One person must hang a closed car charger outdoors: this plate goes on the wall first, the case drops onto it, and two screws from the sides secure it. We make 20,000 a year.

Zero is the centre of the case's flat back, x right, y up, z forward, in mm.

- Studs on the back at (0, 92) and (0, -117): shoulder 5 across and 2.3 long, head 10 across and 2.5 thick.
- M4 x 8 side screws along x at y = 92, z = 14, with heads seated at x = ±45.
- Pockets round them: x from 35.5 to 42.9 each side, 20.6 high, 21 deep.
- A moulding stub at (0, 0).
- Wall screws: 4.8, heads 9.1 across and 3.9 high.

Outside the pockets, stay behind the case's back, 100 x 300, and within 20 of it. The case weighs up to 2 kg. A 100 N forward pull acts at y = 102.5.

The plate has to locate the case, carry its weight and resist a pull near its top. A progressive die makes it from 2 mm galvanised steel, with ears and seats formed from the same sheet.

Two round 11 mm holes sit 3 mm above the studs' final places. The 10 mm heads pass through, the case drops 3 mm, and the shoulders centre themselves on the holes' lower edges. That lines up the side screws.

The pull puts 100 x 219.5 / 209 = 105 N on the upper line. If the ears take it all, each bends at its root to 53 x 6.5 / (13 x 2² / 6) = 40 MPa. Two wall screws sit on the same line, so this load hardly bends the spine.

An M4 thread in 2 mm has under three turns; a drawn collar makes it 3.7 mm long. Dimples 4.5 mm deep sink the wall screws' heads and leave room behind the plate for the studs' heads. A 12 mm hole clears the stub.

The part in build123d (millimetres):

```python
"""Wall plate. Its dimples bear on the wall and sink the screw heads; the body's studs hang in its two holes, which lines up the side screws."""

import math
from build123d import *

CORNER_X, CORNER_Y = 26, 126
DRAFT = 0.6
RIGHT = (1, 0, 0)
LEFT = (-1, 0, 0)
EAR_Y = 92
EAR_Z = 14
EAR_R, EAR_W = 16.5, 13
EARS = [(RIGHT, EAR_Y), (LEFT, EAR_Y)]
PLATE_T, BAR_W, SPINE_W, BAR_END, SPINE_END = 2, 34, 44, 11.5, -127
STUDS = [(0, EAR_Y), (0, -117)]
STUD_D = 5
HANG_HOLE = 11
HANG_DROP = (HANG_HOLE - STUD_D) / 2
HANG_HOLES = [(x, y + HANG_DROP) for x, y in STUDS]
DIMPLES, DIMPLE_D, DIMPLE_H, WALL_HOLE = [(-21, EAR_Y), (21, EAR_Y), (0, -92)], 11, 4.5, 5.5
COLLAR_H = 1.7
SPRUE_HOLE = 12
CENTRE = [(0, 0)]
ON_BASE = (Align.CENTER, Align.CENTER, Align.MIN)
ABOVE = (Align.CENTER, Align.MIN)
CUT = Mode.SUBTRACT


def slope(angle):
    return math.tan(math.radians(angle))


def side(way, along, z):
    """Plane whose z runs out through a side wall, from the line of the corner centres."""
    origin = (way[0] * CORNER_X, along, z) if way[0] else (along, -CORNER_Y, z)
    return Plane(origin, (-way[1], way[0], 0), way)


def cone(d, z0, z1, places=CENTRE, draft=DRAFT, mode=Mode.ADD):
    """Round bosses or holes, d across at z0 and narrowing toward z1 (widening, if the draft is negative)."""
    length = abs(z1 - z0)
    with Locations(*[Pos(x, y, z0) * Rot(0 if z1 > z0 else 180, 0, 0) for x, y in places]):
        if draft:
            Cone(d / 2, d / 2 - length * slope(draft), length, align=ON_BASE, mode=mode)
        else:
            Cylinder(d / 2, length, align=ON_BASE, mode=mode)


def rod(d, z0, z1, places=CENTRE, mode=Mode.ADD):
    cone(d, z0, z1, places, 0, mode)


def make_ear():
    """Bent ear with a tapped M4 collar, on a side plane at the back of the case."""
    with BuildPart() as p:
        with BuildSketch(Plane.YZ) as bend:
            Polygon((-PLATE_T, BAR_END - 1), (0, BAR_END - 1), (0, EAR_R - PLATE_T), (EAR_Z, EAR_R - PLATE_T), (EAR_Z, EAR_R), (-PLATE_T, EAR_R), align=None)
            for corner, r in (((0, EAR_R - PLATE_T, 0), PLATE_T), ((-PLATE_T, EAR_R, 0), 2 * PLATE_T)):
                fillet(bend.vertices().sort_by_distance(corner)[0], r)
        extrude(amount=EAR_W / 2, both=True)
        rod(EAR_W, EAR_R - PLATE_T, EAR_R, [(0, EAR_Z)])
        rod(4 + PLATE_T, EAR_R - PLATE_T - COLLAR_H, EAR_R, [(0, EAR_Z)])
        rod(4, 0, EAR_R, [(0, EAR_Z)], CUT)
    return p.part


def plate_outline():
    with BuildSketch(mode=Mode.PRIVATE) as tee:
        with Locations((0, EAR_Y)):
            Rectangle(2 * (CORNER_X + BAR_END), BAR_W)
        with Locations((0, SPINE_END)):
            Rectangle(SPINE_W, EAR_Y - SPINE_END, align=ABOVE)
        fillet(tee.vertices(), 2)
    return tee.sketch


with BuildPart() as p:
    extrude(plate_outline(), PLATE_T, dir=(0, 0, -1))
    with Locations(*[side(way, along, 0) for way, along in EARS]):
        add(make_ear())
    cone(DIMPLE_D + 2 * DIMPLE_H, -PLATE_T, -PLATE_T - DIMPLE_H, DIMPLES, 45)
    cone(DIMPLE_D + 2 * DIMPLE_H, 0, -DIMPLE_H, DIMPLES, 45, CUT)
    rod(WALL_HOLE, -PLATE_T - DIMPLE_H, 0, DIMPLES, CUT)
    rod(HANG_HOLE, -PLATE_T, 0, HANG_HOLES, CUT)
    rod(SPRUE_HOLE, -PLATE_T, 0, mode=CUT)  # clears the stub of the body's sprue

result = p.part
```
